Two people lower a 52 kg battery module onto another and cannot see the seam. A part on the right end wall must guide it, then tie both together. Sizes in mm: y rearward from mid-depth, z up from the seam, out from the wall.
- It must catch a module 8 too far forward or back, or 4 to the right, before the housings touch, and leave it within 0.3 front to back. The people bear the weight.
- Lower module: M5 thread at (−19, −13). Its handle's feet, 2.5 thick, lie on the wall at y −82.5 to −67.5 and 29.5 to 44.5; their upper edges are at z −9.
- Upper module: pin, 6 across and 15 long, at (−19, 15.5); M5 thread at (32, 15.5).
- A cable plug's nut, 25 across, stands at y 6, 13 out, up to z 6.5.
- Before the upper screw is in, a push must not turn the part.
- Outdoors. Three a stack, 30,000 a year.

I made it a flat plate with a fork on top, screwed to the lower module first. The fork catches the upper module's pin. Its mouth is 24 mm wide, so it forgives (24 − 6) / 2 = 9 mm forward or back. It narrows to a 6.2 mm slot, which leaves the pin 0.1 mm on each side.

The plate itself can also sit off, by the play of its lower screw. With the usual 6.6 mm slot and 5.5 mm hole, the module could end 0.3 + 0.25 = 0.55 mm off, which misses the 0.3 mm front to back. So this hole is 5.3 mm, which gives 0.1 + 0.15 = 0.25 mm. The plate must also be pressed down toward the handle's feet as its screw is tightened; its tilt then adds only 0.03 mm at the pin, 0.28 mm in all.

The prongs also lean out by 20°. Their tips stand 4.8 mm off the wall and about 40 mm above the seam, so they steer the end wall sideways before the housings meet. The slot's floor lies 0.6 mm under the seated pin, so the housings carry the weight, not the plate.

A single screw would let the plate turn. Two toes therefore stand 0.2 mm above the handle's feet, or 0.05 mm once the plate is pressed down, one on each side of the screw.

Between fork and rear toe the lower edge arches up to z 7, just over the plug's nut. The plate is 2 mm galvanised steel, blanked and pierced in one stroke; both prongs are bent together.

CAD program (CadQuery, mm):

```python
"""Tie plate. Right-hand. It is screwed to the lower module first; its flared fork leads the upper one's end wall and pin to their place before the housings touch. z = 0 is their seam."""

import math
import cadquery as cq

HEIGHT = 380
BOTH = (-1, 1)
CLEAR = {3: 3.4, 4: 4.5, 5: 5.5, 6: 6.6, 8: 8.4}
SEAM = 0.5
HANDLE_Y = -19
HANDLE_Z = 358
HANDLE_GRIP = 97
HANDLE_H = 26
HANDLE_T = 2.5
BRACKET_T = 2
HANDLE_HOLES = [(i * 57.5, j * 7.5) for i in BOTH for j in BOTH]
PIN_D, PIN_OUT, FOOT_Z = 6, 15, 15.5
TIE_TOP = (HANDLE_Y, 367)
TIE_FOOT = (32, FOOT_Z)
TIE_EDGE, TIE_TOE, TIE_PLAY = 8.5, 5.3, 0.2  # a toe stands over each foot of the handle
FORK_W, FORK_MOUTH, FORK_KNEE, FORK_L, FORK_FLARE = 30, 24, 27, 14, 20  # finds a module from 9 before or behind its place, and from 4.5 aside
PIN_SLOT, LOW_HOLE = PIN_D + 0.2, 5.3  # close fits, to leave the module within 0.3; the plate is pressed down as its lower screw is tightened

h, e, flare = BRACKET_T / 2, TIE_EDGE, math.radians(FORK_FLARE)
low, sole = TIE_TOP[1] - HEIGHT, HANDLE_Z + HANDLE_H / 2 + TIE_PLAY - HEIGHT
rear, toe, heel, half = TIE_FOOT[0] - HANDLE_Y, HANDLE_HOLES[0][0], 2 * HANDLE_T - HANDLE_GRIP / 2, FORK_W / 2
wall = cq.Plane(origin=(0, HANDLE_Y, 0), xDir=(0, 1, 0), normal=(1, 0, 0))
prongs = cq.Plane(origin=(h, HANDLE_Y, FORK_KNEE), xDir=(0, 1, 0), normal=(math.cos(flare), 0, -math.sin(flare)))

# arched over the plus plug's nut
plate = (
    cq.Workplane(wall)
    .polyline([
        (toe, sole), (heel, sole), (-e, low - e), (e, low - e), (e, FOOT_Z - e), (rear - e, FOOT_Z - e), (rear - e, sole), (rear + e, sole),
        (rear + e, FOOT_Z + e), (-half, FOOT_Z + e), (-half, FOOT_Z - e), (-e, 0), (-e, sole + TIE_TOE), (toe, sole + TIE_TOE),
    ])
    .close()
    .extrude(BRACKET_T)
    .edges("|X")
    .fillet(BRACKET_T)
)
# the upper screw's hole is wider, so that the screw finds its thread
screws = cq.Workplane(wall).moveTo(0, low).circle(LOW_HOLE / 2).moveTo(rear, FOOT_Z).circle(CLEAR[5] / 2).extrude(BRACKET_T)

# the fork is bent at an inside radius of the sheet's thickness
mitre = h * math.tan(flare / 2)
tip_x, tip_z = h + FORK_L * math.sin(flare), FORK_KNEE + FORK_L * math.cos(flare)
across_x, across_z = h * math.cos(flare), h * math.sin(flare)
fork = (
    cq.Workplane("XZ", origin=(0, HANDLE_Y, 0))
    .polyline([
        (0, FOOT_Z), (0, FORK_KNEE + mitre), (tip_x - across_x, tip_z + across_z),
        (tip_x + across_x, tip_z - across_z), (BRACKET_T, FORK_KNEE - mitre), (BRACKET_T, FOOT_Z),
    ])
    .close()
    .extrude(half, both=True)
    .edges(cq.selectors.NearestToPointSelector((0, HANDLE_Y, FORK_KNEE + mitre)))
    .fillet(2 * BRACKET_T)
    .edges(cq.selectors.NearestToPointSelector((BRACKET_T, HANDLE_Y, FORK_KNEE - mitre)))
    .fillet(BRACKET_T)
)

# the pin stands clear of the slot's floor
slot = (
    cq.Workplane(wall)
    .center(0, FOOT_Z + FORK_L - SEAM)
    .slot2D(2 * FORK_L + PIN_SLOT, PIN_SLOT, 90)
    .extrude(PIN_OUT)
)
mouth = (
    cq.Workplane(prongs)
    .polyline([
        (-PIN_SLOT / 2, BRACKET_T), (PIN_SLOT / 2, BRACKET_T),
        (FORK_MOUTH / 2, FORK_L), (-FORK_MOUTH / 2, FORK_L),
    ])
    .close()
    .extrude(BRACKET_T, both=True)
)

tie = plate.cut(screws).union(fork).cut(slot).cut(mouth)
result = tie.edges(cq.selectors.ParallelDirSelector(prongs.zDir)).edges(">Z").fillet(h)
```
